Please design the plate that carries a labelling head up and down a column. It lies on the column's 45 mm wide face, whose groove takes an M8 clamping nut and a guide bar.

Datum is the head's tilt axis, square to the plate; x points away from the column, y up. The groove runs at x = -73. The clamping nut sits at y = 65, and the guide bar's M6 threads at y = -6 and -71. A lifting block behind the plate has M6 threads at (-41, 63) and (-27, 77).

The head turns behind the plate on a 16 mm pin that must sit tight in it, with at least 10 mm of grip. A clamp lever's M8 stud arrives from behind at (0, -33) and needs a thread. The head's tilt plate is 96 mm across at the joint.

Head and full roll weigh 108 N, acting 220 mm beyond the tilt axis. Damp greenhouse air; 40 a year.

The plate ties three things together: column, lifting screw and tilt joint. All of them meet it on flat faces, so it can be one flat piece of 6061, laser-cut, without bends or welds.

Strength does not set the thickness. Beside the column the load bends the plate in its own plane with 108 N × 270 mm = 29 N m; a section 135 mm high and 12 mm thick sees about 1 MPa. The 12 mm are there for the pin's press seat and for one and a half diameters of M8 thread.

Round the tilt axis the outline is a 100 mm disc, which backs the round part of the tilt plate. A 45 mm strip follows the column down to the lower guide screw, and an ear at the top covers the lifting block.

Only the pin's 16 mm seat is reamed, with a 0.5 mm lead-in on the outer face, where the pin enters. Apart from the lever's M8 thread, the screw holes are drilled with clearance, so the guide bar can settle in its groove before it is tightened.

CAD program (CadQuery, mm):

```python
"""Slide plate."""

import cadquery as cq

CLEAR = {3: 3.4, 4: 4.5, 5: 5.5, 6: 6.6, 8: 9.0, 12: 13.5}
LEAD_IN = 0.5  # chamfer of reamed holes
COLUMN_CELL = 45
COLUMN_X = 45
PIVOT_X = 118
SLIDE_T, SLIDE_R, SLIDE_TOP, SLIDE_BOTTOM, KNOB_Z, GUIDE_SCREW_Z = 12, 50, 85, -90, 65, (-6, -71)
TILT_PIN_D = 16
TILT_CLAMP_R = 33
SLOT_X = COLUMN_X - PIVOT_X
LIFT_X = 84
LIFT_BLOCK = 30
LIFT_SCREW_OFFSET = 7
LIFT_SCREWS = [(k * LIFT_SCREW_OFFSET, k * LIFT_SCREW_OFFSET - LIFT_BLOCK / 2) for k in (-1, 1)]
SLIDE_LIFT_SCREWS = [(LIFT_X - PIVOT_X + x, SLIDE_TOP + z) for x, z in LIFT_SCREWS]


left, right, ear = SLOT_X - COLUMN_CELL / 2, SLOT_X + COLUMN_CELL / 2, LIFT_X - PIVOT_X + LIFT_BLOCK / 2
plate = (
    cq.Workplane("XY")
    .moveTo(left, SLIDE_BOTTOM)
    .lineTo(right, SLIDE_BOTTOM)
    .lineTo(right, -SLIDE_R)
    .lineTo(0, -SLIDE_R)
    .threePointArc((SLIDE_R, 0), (0, SLIDE_R))
    .lineTo(ear, SLIDE_R)
    .lineTo(ear, SLIDE_TOP)
    .lineTo(left, SLIDE_TOP)
    .close()
    .extrude(SLIDE_T)
)
for x, y, r in [
    (left, SLIDE_BOTTOM, 10),
    (right, SLIDE_BOTTOM, 10),
    (right, -SLIDE_R, 8),
    (ear, SLIDE_R, 4),
    (ear, SLIDE_TOP, 6),
    (left, SLIDE_TOP, 10),
]:
    corner = cq.selectors.NearestToPointSelector((x, y, SLIDE_T / 2))
    plate = plate.edges("|Z").edges(corner).fillet(r)

plate = (
    plate.faces(">Z")
    .workplane(origin=(0, 0, SLIDE_T))
    .pushPoints([(0, 0)])
    .cskHole(TILT_PIN_D, TILT_PIN_D + 2 * LEAD_IN, 90)
    .pushPoints([(0, -TILT_CLAMP_R)])
    .hole(8)
    .pushPoints([(SLOT_X, KNOB_Z)])
    .hole(CLEAR[8])
    .pushPoints([(SLOT_X, z) for z in GUIDE_SCREW_Z] + SLIDE_LIFT_SCREWS)
    .hole(CLEAR[6])
)

result = plate
```
